One of the robot's plug-in modules shows a red, a green and a blue lamp. It is a shallow six-sided tray with a circuit board in it, and it lacks a front.

- Tray: outer corners at (±12.4, ±9.5) and (±21.9, 0), 1.2 mm walls, 0.6 mm radii in the inside corners, 11.8 mm from back to open rim.
- Board: front face 4 mm from the tray's back, resting on two screw wells at (±15, 0), with 2.2 mm holes there. Screws come from the back, and nothing else holds the board.
- Lens: one milky polycarbonate strip, 24.2 x 9 mm and 1.2 mm thick, with three round lenses 6 mm across at 8.1 mm pitch. It is attached from behind, and the lenses pass to the front.
- The front itself mustn't glow; the light belongs in the lenses.
- The front ends level with the tray's rim. Pupils grip the module there and pull it off against 8 N.
- 5,000 a year.

One moulding can close the tray, hold the lens and clamp the board. It is dark ABS, so light doesn't shine through, and the lens strip is welded to its back.

The plate is 1.5 mm thick with three 6.2 mm holes. Two 4 mm posts reach 6.3 mm back from it and press the board onto the tray's wells. The same two screws therefore hold lid, board and tray together, and none shows at the front. The posts have 1.6 mm holes for thread-forming screws and stand 0.85 mm clear of the lens strip.

The four slanted edges place the lid, with 0.15 mm of play to the tray. The two long edges keep 0.6 mm. They don't locate anything, so a trimmed gate can leave its stub there without jamming the lid.

Alone, these two gaps would let light out: each is a slit 0.6 mm wide and some 24 mm long, open to the lamps, and the front would glow beside the lid. So a wall on the lid's back runs all round the lens strip, 1 mm thick at the plate, 0.2 mm clear of the strip and 6 mm high. It ends 0.3 mm short of the board, so that only the posts press there; light that slips under it meets the tray's side and has no straight way to the gaps. The board's designer is asked to keep parts off the frame under the wall, between 24 x 9 and 27 x 12 mm. Gap and wall take 1.2 mm and the posts leave only 0.85 mm, so at both ends the wall runs into the posts and is moulded in one with them.

Plate, holes, posts and wall all run fore and aft, so a plain two-part mould is enough.

The part in build123d (millimetres):

```python
"""Lamp lid. X runs along the module; Y is 0 at the tray's back and negative toward the front."""

import math
from functools import cache
from build123d import *

DRAFT = 2.5  # degrees, on walls and where the mould's halves shut on each other
PIN_DRAFT = 0.6  # degrees, on bosses, wells and ribs
THIN_CORNER_R = 0.6
BOSS_D, PILOT_D = 4.4, 1.6  # for 2 mm thread-forming screws
LEAD_IN = 0.3
SMALL_BOARD_T = 1
MODULE, MODULE_H, TRAY_WALL = [(12.4, 9.5), (21.9, 0), (12.4, -9.5)], 11.8, 1.2
LID_T, MODULE_BOARD_Y, MODULE_SCREW_X = 1.5, -3, 15
LID_PLAY, GATE_ROOM = 0.15, 0.6  # the slanted edges place a lid in its tray; the long ones leave room for the vestige of its gate
LAMP_D, LAMP_PITCH = 6, 8.1
LIGHT_WALL, STRIP_GAP, BOARD_GAP = 1, 0.2, 0.3  # the wall round the lens strip, and its clearance to strip and board


def both(half):
    """A symmetric outline, or set of corners, from its +X half."""
    return [*half, *((-x, *rest) for x, *rest in reversed(half))]


def spot(axis, u, v, height):
    return Vector({"x": (height, u, v), "y": (u, height, v), "z": (u, v, height)}[axis])


def sides(points):
    return list(zip(points, [*points[1:], points[0]]))


def lean(height, angle=DRAFT):
    return abs(height) * math.tan(math.radians(angle))


def inset(outline, by):
    """The outline with its sides moved inward, all alike or each by its own amount."""
    turn = math.copysign(1, sum(a[0] * b[1] - a[1] * b[0] for a, b in sides(outline)))
    lines = []
    for (a, b), step in zip(sides(outline), by if isinstance(by, list) else [by] * len(outline)):
        nu, nv = turn * (a[1] - b[1]) / math.dist(a, b), turn * (b[0] - a[0]) / math.dist(a, b)
        lines.append((nu, nv, nu * a[0] + nv * a[1] + step))
    return [((c * e - f * b) / (a * e - d * b), (a * f - d * c) / (a * e - d * b)) for (a, b, c), (d, e, f) in zip([lines[-1], *lines], lines)]


def ring(outline, axis, height, by=0):
    return [spot(axis, u, v, height) for u, v in inset(outline, by)]


def closed(polygons):
    return Solid(Shell([Face(Wire.make_polygon(corners)) for corners in polygons]))


def tower(outline, axis, levels):
    """A flat-sided body through one outline at several levels (height, inset)."""
    rings = [ring(outline, axis, *level) for level in levels]
    return closed([rings[0], rings[-1], *([a, b, d, c] for low, high in zip(rings, rings[1:]) for (a, b), (c, d) in zip(sides(low), sides(high)))])


def prism(outline, axis, start, end, draft=DRAFT, true_at=None):
    """A drafted extrusion that narrows from start to end."""
    lead = 0 if true_at is None else lean(true_at - start, draft)
    return tower(outline, axis, [(start, -lead), (end, lean(end - start, draft) - lead)])


def pin(axis, at, start, end, d, draft=0):
    """A round pin of diameter d at start, which widens toward end by the draft."""
    foot, tip = spot(axis, *at, start), spot(axis, *at, end)
    plane, length = Plane(foot, z_dir=tip - foot), abs(end - start)
    return Solid.make_cone(d / 2, d / 2 + lean(length, draft), length, plane) if draft else Solid.make_cylinder(d / 2, length, plane)


def lead_in(axis, at, mouth, inward, d, size=LEAD_IN):
    """The chamfer at the mouth of a hole of diameter d."""
    return pin(axis, at, mouth + math.copysign(size + 0.2, inward), mouth, d - 0.4, 45)


def pilot(axis, at, mouth, floor, d=PILOT_D):
    return pin(axis, at, floor, mouth, d - 2 * lean(floor - mouth, PIN_DRAFT), PIN_DRAFT) + lead_in(axis, at, mouth, floor - mouth, d)


def cut(*solids):
    add(list(solids), mode=Mode.SUBTRACT)


MODULE_SCREWS = both([(MODULE_SCREW_X, 0)])
MODULE_BOARD_TOP, LID_BACK = MODULE_BOARD_Y - SMALL_BOARD_T, LID_T - MODULE_H
LID_RIM = inset(both(MODULE), [TRAY_WALL + gap for gap in (LID_PLAY, LID_PLAY, GATE_ROOM) * 2])
LAMPS = [(k * LAMP_PITCH, 0) for k in (-1, 0, 1)]
LENS_STRIP = both([(LAMP_PITCH + LAMP_D / 2 + 1, LAMP_D / 2 + 1.5), (LAMP_PITCH + LAMP_D / 2 + 1, -LAMP_D / 2 - 1.5)])


@cache
def lid_skin():
    plate = prism(LID_RIM, "y", LID_BACK, -MODULE_H)
    tips = plate.edges().sort_by(Axis.X)
    return plate.fillet(THIN_CORNER_R - LID_PLAY, [tips[0], tips[-1]])


@cache
def lamp_lid_skin():
    """With a wall round the lens strip, which keeps the light from the gaps beside the lid."""
    end = MODULE_BOARD_TOP - BOARD_GAP
    wall = prism(inset(LENS_STRIP, -STRIP_GAP - LIGHT_WALL), "y", LID_BACK - 0.5, end, PIN_DRAFT, true_at=LID_BACK)
    room = prism(inset(LENS_STRIP, -STRIP_GAP), "y", end + 1, LID_BACK - 1, PIN_DRAFT, true_at=LID_BACK)
    return lid_skin() + (wall - room)


def lid(skin, *openings):
    with BuildPart() as part:
        add(skin)
        for at in MODULE_SCREWS:
            add(pin("y", at, MODULE_BOARD_TOP, LID_BACK - 0.5, BOSS_D - 0.4, PIN_DRAFT))
            cut(pilot("y", at, MODULE_BOARD_TOP, LID_BACK))
        cut(*openings)
    return part.part


result = lid(lamp_lid_skin(), *(pin('y', at, LID_BACK + 1, -MODULE_H - 1, LAMP_D + 0.2) for at in LAMPS))
```
